Under a robotic mower, 54 mm above the lawn, a flat face surrounds the battery bay's mouth, 29 × 179 mm, and this hatch must close it against hosing at 0 to 45 °C. From the mouth's centre, 3.9 mm screws bite into the face at 26 mm to each side along the short way, and at 0 and ±76 mm along the long way. The lithium pack of 0.54 kg ends 2 mm above the face, rests on a 22 × 120 × 3 mm foam pad stuck to the hatch, and presses with 16 N when the mower is snatched up; 20,000 hatches are needed a year, and owners take them off with hand tools.

Sixteen newtons is little, so sealing sets the shape. The plate is 64 × 202 × 4 mm in PC-ABS V0, flame-retardant because it shuts in a lithium pack.

A groove 2.6 wide and 1.5 deep runs round the mouth for a 2 mm silicone cord, which is squeezed by a quarter and leaves 2.5 mm of plate under it. The six holes lie outside the groove with over 4 mm of land between, so water that follows a screw doesn't get past the seal. The middle pair halves the free length between screws to 76 mm, which keeps the cord pressed along the long sides.

The face is left flat for the foam pad, squeezed from 3 to 2 mm. Everything opens toward one side or the other, so a plain two-plate mould parted at the sealing face is enough.

The model, in CadQuery:

```python
"""Hatch, as it lies in the mower: x forward, y to the left, z up from the lawn.

The mouth's centre is at x = -44, y = 0, and the sealing face, the plate's upper one, at z = 54.
"""

import cadquery as cq

DRAFT = 1.0
LARGE = 3.9
CLEAR = {LARGE: 4.5}
TUB_LOW = 54
BATTERY_X = -44
BATTERY_SIZE = (26, 176, 76)
HATCH_SIZE = (64, 202, 4)


def oblong(length, width, radius, grow=0.0):
    """A rectangle with round corners, moved outward by grow."""
    return cq.Sketch().rect(length + 2 * grow, width + 2 * grow).vertices().fillet(radius + grow).reset()


def hatch_seal_line(grow):
    return oblong(BATTERY_SIZE[0] + 10, BATTERY_SIZE[1] + 10, 8, grow)


length, width, thick = HATCH_SIZE

# The sealing face, looking down into the plate
seal_plane = cq.Plane(origin=(BATTERY_X, 0, TUB_LOW), xDir=(1, 0, 0), normal=(0, 0, -1))

plate = cq.Workplane(seal_plane).placeSketch(oblong(length, width, 8)).extrude(thick, taper=1.5)

groove = (
    cq.Workplane(seal_plane)
    .placeSketch(hatch_seal_line(1.3))
    .extrude(1.5)
    .cut(cq.Workplane(seal_plane).placeSketch(hatch_seal_line(-1.3)).extrude(2))
)

# The screw holes widen downward
screws = (
    cq.Workplane(seal_plane)
    .rarray(52, 76, 2, 3)
    .circle(CLEAR[LARGE] / 2)
    .extrude(thick, taper=-DRAFT)
)

result = plate.cut(groove).cut(screws)
```
